An underwater lamp has a solid base that holds the LEDs. This part clamps the glass window onto the base and protects its edge.

Distances run forward from the base's shoulder, along the lamp's axis:
- Male thread M34 x 1 from 2.5 to 9 mm.
- Plain spigot, 32 mm across, from 10 to 28 mm.
- Window: toughened glass, 32 mm across, from 29.5 to 33.5 mm. Behind it an O-ring of 2 mm cord is squeezed to 1.5 mm in a recess that is open to the outside.
- Light leaves through a 23.5 mm reflector just behind the window.
- The robot's side plate is 21.5 mm from the axis.
- Depth pressure of 1.0 MPa pushes the window inward. Allow 300 N of clamping force.
- The lamp is opened for repair, perhaps after months in salt water.

400 a year.

This is a screw cap with a hole in it, so I turn it from aluminium tube and hard anodise it for salt water and wear.

The lip in front of the glass is 2.5 mm thick and leaves a 25 mm mouth, wider than the reflector. The mouth flares by 1.5 mm so that it doesn't clip the beam. 300 N spread round the lip's root is 3 N/mm, and with a 3.6 mm lever that makes about 10 MPa.

Behind the lip the bore is 32.2 mm. It centres the glass, slides over the spigot, and closes the O-ring's recess from outside. The wider threaded part begins further back. The rear end stops 0.3 mm short of the base's shoulder, so tightening always bears on the glass and never on the shoulder.

At 38 mm outside diameter, 2 mm of wall remains over the thread, and the side plate is 2.5 mm away. A smooth cap that has stuck in salt can't be gripped, so the face has four shallow 2 mm holes for a pin spanner.

CAD program (build123d, mm):

```python
"""Lamp barrel. z = 0 is its front face, +z points forward, and the base's shoulder lies at z = -36."""

import math
from build123d import *

def ring(radius, count, start=0):
    return [(radius * math.cos(a := math.radians(start + k * 360 / count)), radius * math.sin(a)) for k in range(count)]


LAMP_D = 38
LAMP_L = 50
BAND_L = 14
LAMP_MOUTH_D = 25
LAMP_LIP = 2.5
SPANNER_HOLES, SPANNER_D, SPANNER_DEPTH = ring(16, 4, 45), 2, 1  # for a pin spanner, in the barrel's face
LAMP_THREAD = 34
LAMP_THREAD_L = 10
LAMP_SPIGOT_D = 32


def rounded(corners):
    """A face through corners (x, y) or (x, y, radius)."""
    with BuildLine() as edge:
        FilletPolyline([c[:2] for c in corners], radius=[c[2] if len(c) > 2 else 0 for c in corners], close=True)
    return Face(Wire(edge.edges()))


def turned(corners):
    """The half section of a round piece, from corners (r, z)."""
    return Plane.XZ * rounded(corners)


def drilled(d, depth):
    """The room of a blind hole with the drill's point, from z = 0 down."""
    with BuildPart() as hole:
        revolve(turned([(0, 0), (d / 2, 0), (d / 2, -depth), (0, -depth - 0.3 * d)]))
    return hole.part


BAND_Z = -LAMP_L + BAND_L
BARREL_END = BAND_Z + 0.3
BARREL_RELIEF = BAND_Z + LAMP_THREAD_L + 3
BARREL_BORE = [(LAMP_THREAD / 2 + 0.3, BARREL_END), (LAMP_THREAD / 2, BARREL_END + 0.3), (LAMP_THREAD / 2, BARREL_RELIEF), (LAMP_SPIGOT_D / 2 + 0.1, BARREL_RELIEF),
               (LAMP_SPIGOT_D / 2 + 0.1, -LAMP_LIP), (LAMP_MOUTH_D / 2, -LAMP_LIP), (LAMP_MOUTH_D / 2, -1.5), (LAMP_MOUTH_D / 2 + 1.5, 0)]
BARREL_SKIN = [(LAMP_D / 2 - 1, 0), (LAMP_D / 2, -1), (LAMP_D / 2, BARREL_END + 0.3), (LAMP_D / 2 - 0.3, BARREL_END)]

with BuildPart() as barrel:
    revolve(turned(BARREL_BORE + BARREL_SKIN))
    with Locations(*SPANNER_HOLES):
        add(drilled(SPANNER_D, SPANNER_DEPTH), mode=Mode.SUBTRACT)

result = barrel.part
```
